Riders set a scooter shock's return speed with this knob, by feel and often in gloves.
- It sits on a stem that ends in a knurled peg, 4.1 mm across and 3 mm long, on a 6.45 mm shoulder. It must not come loose.
- In use it sinks 1.7 mm at most from the position where its base stands 1.85 mm above the flat-sided housing below.
- A spring seat 49 mm across stands 9.5 mm from the knob's axis. Leave at least 2 mm to it.
- Torque: up to 0.3 N m, by two fingers.
- Height above the base: 6 mm at most, to stay out of harm.
- It should be easy to find, and it lives in rain and road salt.
- 20,000 a year.

The spring seat allows a radius of 7.5 mm. At 13.6 mm across, the knob keeps 2.7 mm clear of it, and 0.3 N m needs 0.3 / 0.0068 = 44 N at the rim, or 22 N from each finger. The 4 mm high rim has a diamond knurl so that gloves hold.

The top slopes in to 5 mm across over the last millimetre, for a total height of 5 mm. The base is flat and rests on the stem's shoulder.

A blind bore of 4.0 mm presses on the 4.1 mm knurled peg, whose teeth bite into the softer aluminium and carry the torque without a screw. The bore is 3.4 mm deep, so the peg never reaches its floor, and a 0.4 mm chamfer starts the peg straight. That leaves 1.6 mm of roof, closed against water.

It is turned from aluminium bar, knurled in the same set-up and anodised red, which makes it easy to find.

CAD program (CadQuery, mm):

```python
"""Knob."""

import cadquery as cq

EDGE = 0.3  # broken edges
KNOB_D = 13.6
KNOB_RIM = 4
KNOB_H = 5
KNOB_TOP_D = 5
PEG_D, PEG_L = 4, 3

knob = (
    cq.Workplane("XZ")
    .polyline(
        [
            (0, 0),
            (KNOB_D / 2 - EDGE, 0),
            (KNOB_D / 2, EDGE),
            (KNOB_D / 2, KNOB_RIM),  # diamond knurl on the rim
            (KNOB_TOP_D / 2, KNOB_H),
            (0, KNOB_H),
        ]
    )
    .close()
    .revolve(360, (0, 0), (0, 1))
)

bore = (
    cq.Workplane("XZ")
    .polyline(
        [
            (0, 0),
            (PEG_D / 2 + 0.4, 0),
            (PEG_D / 2, 0.4),
            (PEG_D / 2, PEG_L + 0.4),
            (0, PEG_L + 0.4),
        ]
    )
    .close()
    .revolve(360, (0, 0), (0, 1))
)

result = knob.cut(bore)
```
